A status lamp sits on a circuit board under a robot hand's back cover, and its light has to show green outside.
- Opening in the cover: a slot with round ends, 4.54 x 2.24 mm.
- From the seat inside the cover to the outer face: 2.6 mm.
- Seat round the opening on the inside: a flat pad, 7.3 x 5.0 mm, also with round ends, which stands 0.5 mm proud of the cover's inner face.
- The board's face lies 4.3 mm inside the seat, with parts up to 2.9 mm high.
- A finger pulling or wiping outside must not draw the window out, and it should end level with the cover.
- Indoor use; 1,200 a year.

The window must pass light and survive wiping, so it is a green polycarbonate moulding.

The lens is 4.5 x 2.2 mm, which leaves 0.02 mm a side in the slot, and 2.6 mm tall so that it ends level with the outside. Half a degree of draft narrows it outward, so it leaves the mould freely and enters the slot narrow end first.

A flange 1 mm wide and 1 mm thick stays behind the wall. It stops the window from being drawn out and gives adhesive a face. At 6.5 x 4.2 mm it leaves 0.4 mm of the pad free all round, and 0.4 mm remains above the tallest parts.

The model, in OpenSCAD:

```openscad
// Light window.

$fn = 96;

COVER_WALL = 1.5;
PANEL_RISE = 0.9;
LIGHT_W = 4.5;
LIGHT_H = 2.2;
LIGHT_FLANGE = 1;

// A slot with round ends, its sides leaning in by taper degrees.
module window(width, height, depth, taper = 0) {
    end = min(width, height);
    hull()
        for (side = [-1, 1])
            translate([side * (width - end) / 2, side * (height - end) / 2, 0])
                cylinder(h = depth, r1 = end / 2, r2 = end / 2 - depth * tan(taper));
}

module light_slot(depth, margin = 0, taper = 0) {
    window(LIGHT_W + 2 * margin, LIGHT_H + 2 * margin, depth, taper);
}

module lens() {
    translate([0, 0, -1])
        light_slot(1, margin = LIGHT_FLANGE);
    light_slot(COVER_WALL + 0.2 + PANEL_RISE, taper = 0.5);
}

lens();
```
